Four spacers hold a suction gripper's cup plate under its adapter plate. The two plates face each other 159 mm apart. One M6 screw comes through each plate into each spacer, reaching in by up to 10 mm. Positions in mm from the tool axis are (-41, -12), (41, -12), (-20, 88) and (41, 88).

The cup plate carries 20 kg. The arm may tilt the gripper, so allow for the whole weight acting sideways: 49 N on each spacer. Ejectors and hoses crowd the space between the plates, so stay within 14 mm diameter. Dry inside a cage; 1,200 a year.

All four are alike, and what matters is equal length, since it sets the cup plate parallel to the adapter. Each is a piece of 12 mm bright 6061-T6 bar, turned to 159 mm.

With both ends held flat against the plates, a 49 N side load bends the post by 49 x 159 / 2 = 3.9 Nm. At the tapped end that gives about 25 MPa, which 6061-T6 bears easily. The bar's drawn surface needs no further work.

Both ends are tapped M6, 14 mm deep, so the screws can't bottom before they clamp. A 0.5 mm chamfer at each end lets the post stand flat and guards the hoses beside it. The ends are the same, so it can't be fitted the wrong way round.

The model, in CadQuery:

```python
"""Gripper post."""

import cadquery as cq

PITCH = {2.5: 0.45, 3: 0.5, 4: 0.7, 5: 0.8, 6: 1, 8: 1.25, 10: 1.5, 12: 1.75}
LEAD_IN = 0.5
ADAPTER_Z = (-4, 8)
CAGE_Z = (86, 187)
CUP_PLATE_T = 20
CUP_PLATE_Z = CAGE_Z[1] - CUP_PLATE_T
POST_D = 12


def tapped(face, m, depth):
    """A blind tapped hole in the middle of a face, its core two pitches deeper than the thread."""
    pitch = PITCH[m]
    return face.workplane(centerOption="CenterOfMass").cboreHole(round(m - pitch, 1), m, depth, depth + 2 * pitch)


POST_L = CUP_PLATE_Z - ADAPTER_Z[1]

post = cq.Workplane("XY").circle(POST_D / 2).extrude(POST_L).faces("|Z").edges().chamfer(LEAD_IN)

# end threads
post = tapped(post.faces("<Z"), 6, 14)
post = tapped(post.faces(">Z"), 6, 14)

result = post
```
